Between the skids of a spraying drone two 16 mm cross tubes run side to side, 133 mm in front of and behind the centre. A radar has to hang midway between them, and this piece bridges the gap. Datum is the plane that touches the undersides of both tubes, at the centre. One M4 bolt goes up through each tube. The radar's two posts, with stiffeners 36 mm wide, meet the piece from below, 24 mm before and behind the centre, and are held by M4 screws from above that also clamp a hose coupling. The radar's lid lies 19.5 mm under the datum, with screw heads 3 mm high on it, and a plug stands up 31 mm to one side. Radar and coupling weigh 0.75 kg; allow ten times that for a hard landing. Mud and spray reach it. Volume: 10,000 a year.

Ten times the weight is 74 N at the middle of a 266 mm span: 74 × 266 / 4 = 4.9 N·m. A flat strip of 44 x 2 mm would see about 170 MPa and sway. Two downward flanges, 16 mm deep overall, raise the second moment about a hundredfold and bring the stress to some 19 MPa.

So the piece is a channel of 44 x 16 x 2 mm in 6061-T6, sawn to 290 mm, with four 4.5 mm holes in its web. The flanges leave 40 mm inside for the 36 mm stiffeners, stay 3.5 mm above the radar's lid and 0.5 mm above its screw heads, and keep 9 mm from the plug.

Hands reach in here to clean, so the sawn edges are brushed to a 0.25 mm break before the piece is anodised against mud and spray.

CAD program (FreeCAD, mm):

```python
"""Radar bracket."""

import FreeCAD as App
import Part
from FreeCAD import Vector

RAIL_X = 162
RAIL_Z = 529
RAIL_H = 50
RAIL_BOTTOM = RAIL_Z - RAIL_H / 2
LEG_FOOT, LEG_HEAD = Vector(256, 164, 13), Vector(RAIL_X, 78, RAIL_BOTTOM)
LEG_WAY = (LEG_HEAD - LEG_FOOT).normalize()
BRACE_Z = 191
BRACE_ON_LEG = (BRACE_Z - LEG_FOOT.z) / LEG_WAY.z
BRACE_END = LEG_FOOT + LEG_WAY * BRACE_ON_LEG
BRACKET, BRACKET_ROUND = (44, 16, 2, 290), 0.5
RADAR_POST_Y = 24
EDGE_BREAK = 0.25                       # brushed off the sawn edges, which a hand meets
Z = Vector(0, 0, 1)


def both_sides(half):
    return [*half, *((-x, y) for x, y in reversed(half))]


BRACKET_BORES = [Part.makeCylinder(4.5 / 2, 3, Vector(0, k * y, 0), -Z) for y in (BRACE_END.y, RADAR_POST_Y) for k in (1, -1)]
BRACKET_SECTION = both_sides([(BRACKET[0] / 2, 0), (BRACKET[0] / 2, -BRACKET[1]), (BRACKET[0] / 2 - BRACKET[2], -BRACKET[1]), (BRACKET[0] / 2 - BRACKET[2], -BRACKET[2])])

points = [Vector(x, -BRACKET[3] / 2, z) for x, z in BRACKET_SECTION]
bracket = Part.Face(Part.makePolygon(points + points[:1])).extrude(Vector(0, BRACKET[3], 0))
long_edges = [e for e in bracket.Edges if abs(e.CenterOfMass.y) < 0.001]
bracket = bracket.makeFillet(BRACKET_ROUND, long_edges)
end_edges = [e for e in bracket.Edges if abs(abs(e.CenterOfMass.y) - BRACKET[3] / 2) < 0.001]
bracket = bracket.makeChamfer(EDGE_BREAK, end_edges)
bracket = bracket.cut(BRACKET_BORES)

result = bracket
Part.show(result)
```
